A polyurethane buffer on a linear slide, 10 mm across with a 6 mm hole down its middle, can't be screwed down directly, because the plastic would creep and the screw work loose. This part is bonded into its end and gives the M3 button head screw, 5.7 mm across the head, something hard to tighten on. It lies flush on a flat aluminium face, passes on up to 1,050 N in an overrun, and should use little of the buffer's 12 mm length. The mould's core pin, 6 mm in diameter, has to seal against it while the polyurethane is injected. With four in each slide, 4,000 are used a year.

A plain disc does all of this. It is turned from free-cutting steel bar and blackened, then degreased and coated with a bonding agent so that the polyurethane bonds.

The diameter is 8 mm. That leaves a 1 mm wide ring under the plastic, outside its 6 mm hole, and a 1 mm rim of plastic around the edge, so the bond holds on the face and on the side.

The hole is 3.4 mm, clearance for M3. The screw's head bears on a ring 1.15 mm wide, and the mould's 6 mm pin has 1.3 mm of flat steel to shut against.

At 1.5 mm thick it costs the buffer an eighth of its length. The clamp force runs straight from head to disc to aluminium and never passes through the polyurethane.

The model, in build123d:

```python
"""Buffer foot."""

from typing import NamedTuple
from build123d import *

class Metric(NamedTuple):
    d: float
    pitch: float
    clear: float  # clearance hole
    head_d: float  # socket cap head
    head_bore: float  # counterbore for it
    key: float  # hexagon key

    @property
    def core(self):
        return self.d - self.pitch

    @property
    def sink_d(self):  # ISO 10642 countersink
        return 2.24 * self.d

    @property
    def head_depth(self):  # counterbore that just sinks the head
        return self.d + 0.4


M3 = Metric(3, 0.5, 3.4, 5.5, 6, 2.5)
FOOT_D, FOOT_L = 8, 1.5  # bonded in; a button head tightens on it
UPWARD = (Align.CENTER, Align.CENTER, Align.MIN)

with BuildPart() as foot:
    Cylinder(FOOT_D / 2, FOOT_L, align=UPWARD)
    Hole(M3.clear / 2)

result = foot.part
```
